Sixteen of these leads together carry 6.6 A from the front of the last cell in a solar panel's string to a collecting ribbon, sealed in a laminate that sees -40 to +85 °C for 25 years. Measured from the cell's edge, each joins a busbar of the cell, which is 182 mm wide and 91 mm long, to the front face of a 4 mm wide ribbon that lies 1.5 to 5.5 mm out at the panel's middle and 2.5 to 6.5 mm out at its ends; cell and ribbon have level front faces, with the glass 0.43 mm in front. On the middle ribbon an identical lead, turned half a turn, arrives from the opposite cell on the same busbar line and must not touch this one; 96 million leads are needed a year.

One lead must suit both ribbon positions and pass its twin on the middle one. I make it from 0.3 mm copper wire, tinned for soldering, cranked and cut from the spool. Sixteen wires shade 16 x 0.3 = 4.8 mm of the cell's 182 mm width, and each carries 6.6 / 16 = 0.41 A. The wire also leaves 0.13 mm to the glass.

It lies on 88 mm of the cell, stopping 3 mm short of the far edge, and reaches 5.5 mm beyond the near one. That crosses the whole middle ribbon and laps an end ribbon by 3 mm.

Between cell and ribbon the wire steps 0.5 mm sideways at 30°. The twin steps the other way, so their centres lie 1 mm apart with 0.7 mm clear; straight leads would land on the same line. The bends finish within the 1.5 mm before the ribbon, so the soldered end is straight. The level front faces need no step in depth.

The part in FreeCAD (millimetres):

```python
"""Front lead. Y = 0 is the middle of the crank: the cell's edge lies at Y = -0.75, its front face at Z = 0, and the glass toward -Z."""

import math
import FreeCAD as App
import Part
from FreeCAD import Vector

CENTRE_GAP = 7
WIRE_D = 0.3
WIRE_LAP = 88  # soldered length on a cell
LEAD_SET = 0.5  # the leads' free ends step aside, so that the two halves pass each other on the centre ribbons
CRANK_ANGLE, CRANK_R, CRANK_L = 30, 0.45, 1.5
RIBBON_W = 4
LEAD_REACH = (CENTRE_GAP + RIBBON_W) / 2  # from the cell's edge right across a centre ribbon
WIRE_FRONT = -WIRE_D / 2
RIBBON_LEG = (LEAD_REACH - CRANK_L / 2, LEAD_SET, WIRE_FRONT)  # each leg: its length, and x and z from the front busbar
FRONT_LEAD_LEGS = (WIRE_LAP + CRANK_L / 2, 0, WIRE_FRONT), RIBBON_LEG


def crank_path(first_leg, second_leg):
    """Centre line of a wire that steps from its first leg to its second at Y = 0."""
    (before, x0, z0), (after, x1, z1) = first_leg, second_leg
    run = math.hypot(x1 - x0, z1 - z0) / math.tan(math.radians(CRANK_ANGLE)) / 2
    return [Vector(x0, -before, z0), Vector(x0, -run, z0), Vector(x1, run, z1), Vector(x1, after, z1)]


def fillet_polyline(points, radius):
    """Wire through the points, with its inner corners rounded."""
    edges = []
    start = points[0]
    for before, corner, after in zip(points, points[1:], points[2:]):
        u = (corner - before).normalize()
        v = (after - corner).normalize()
        half = u.getAngle(v) / 2
        setback = radius * math.tan(half)
        arc_start = corner - u * setback
        arc_mid = corner + (v - u).normalize() * (radius / math.cos(half) - radius)
        arc_end = corner + v * setback
        edges.append(Part.LineSegment(start, arc_start).toShape())
        edges.append(Part.Arc(arc_start, arc_mid, arc_end).toShape())
        start = arc_end
    edges.append(Part.LineSegment(start, points[-1]).toShape())
    return Part.Wire(edges)


legs = FRONT_LEAD_LEGS

path = crank_path(*legs)
profile = Part.Wire([Part.Circle(path[0], Vector(0, 1, 0), WIRE_D / 2).toShape()])
wire = fillet_polyline(path, CRANK_R).makePipeShell([profile], True, False)

result = wire
Part.show(result)
```
